The code reader on our sample track needs a bracket to its post. Heights count from the post's foot; distances forward count from its axis.

The post is 19 mm square and 120 mm high. Its right face has M3 threads, 4.25 mm deep, on the centreline at heights 76 and 104. The reader is a box 22 mm thick that reaches from 11.5 to 57.5 mm forward and from 68 to 124 mm high. Its left side has M3 threads, 5 mm deep, at 22 mm forward, height 80, and at 50 mm forward, height 112. It weighs 155 g with its plug and may be knocked sideways with 20 N. It must not pick up glare from the bracket. Splashes are likely. Sixty a year.

All four threads face sideways, so a flat plate can join post and reader with no bend. It lies on the post's right face, and the reader lies against the plate's other side. Post screws go in from the right, reader screws from the left, so neither pair is in the other's way.

The plate is 2 mm 5052 aluminium, laser-cut to 67 x 52 mm with 3 mm corners and four 3.4 mm holes. M3 x 6 screws then reach 4 mm into the threads.

A 20 N knock at the reader's front edge bends the plate most at the line of the post's screws, 57.5 mm behind: 20 x 57.5 / 30.1 mm³ = 38 MPa. The sheet yields at about 190 MPa, so it springs back and the reader keeps its aim. Black anodising stops glare and stands the splashes.

CAD program (build123d, mm):

```python
"""Reader plate."""

import math
from build123d import *

RIGHT = (1, 0, 0)
CLEAR = {2: 2.4, 2.5: 2.9, 3: 3.4, 4: 4.5, 5: 5.5, 6: 6.6}
SHEET = 2
POST_W = 19
POST_Z = 14
POST_H = 120
READER, READER_Z, READER_HOLES = (22, 46, 56), 82, [(-22, 12), (-50, 44)]
POST_HOLES = (76, 104)


def revolved(steps):
    """The solid about Z whose diameter follows the steps (d, z)."""
    points = [(0, steps[0][1])] * bool(steps[0][0]) + [(d / 2, z) for d, z in steps] + [(0, steps[-1][1])] * bool(steps[-1][0])
    return Solid.revolve(Face(Wire.make_polygon([(r, 0, z) for r, z in points])), 360, Axis.Z)


def bore(kind, d, depth, way, points, steps, **more):
    """Cuts a hole of the outline steps at each point; kind, d, depth and the rest only label it."""
    cutter = revolved(steps)
    add([(Plane(point, z_dir=way).location * cutter) for point in points], mode=Mode.SUBTRACT)


def point_of(d):
    """The height of a 140 degree drill point."""
    return d / 2 * math.tan(math.radians(20))


def drill(d, depth, way, points, blind=False):
    bore("drill", d, depth, way, points, [(d, 0), (d, depth)] + [(0, depth + point_of(d))] * blind, blind=blind)


def outline(plane, points, radii):
    """A closed polygon with a radius, or 0, at each corner."""
    with BuildSketch(plane) as shape:
        with BuildLine():
            Polyline(*points, close=True)
        make_face()
        for point, r in zip(points, radii):
            if r:
                fillet(shape.vertices().sort_by_distance(Vector(point))[0], r)
    return shape.sketch


def push(sketch, way, length, mode=Mode.ADD):
    extrude(sketch, length, dir=way, mode=mode)


READER_SCREWS = [(y, READER_Z - POST_Z + z) for y, z in READER_HOLES]

y, z = -POST_W / 2 - 2 - READER[1], READER_Z - POST_Z
with BuildPart() as plate:
    push(outline(Plane.YZ, [(y, z), (POST_W / 2, z), (POST_W / 2, POST_H), (y, POST_H)], [3] * 4), RIGHT, SHEET)
    drill(CLEAR[3], SHEET, RIGHT, [(0, 0, z) for z in POST_HOLES] + [(0, y, z) for y, z in READER_SCREWS])

result = plate.part
```
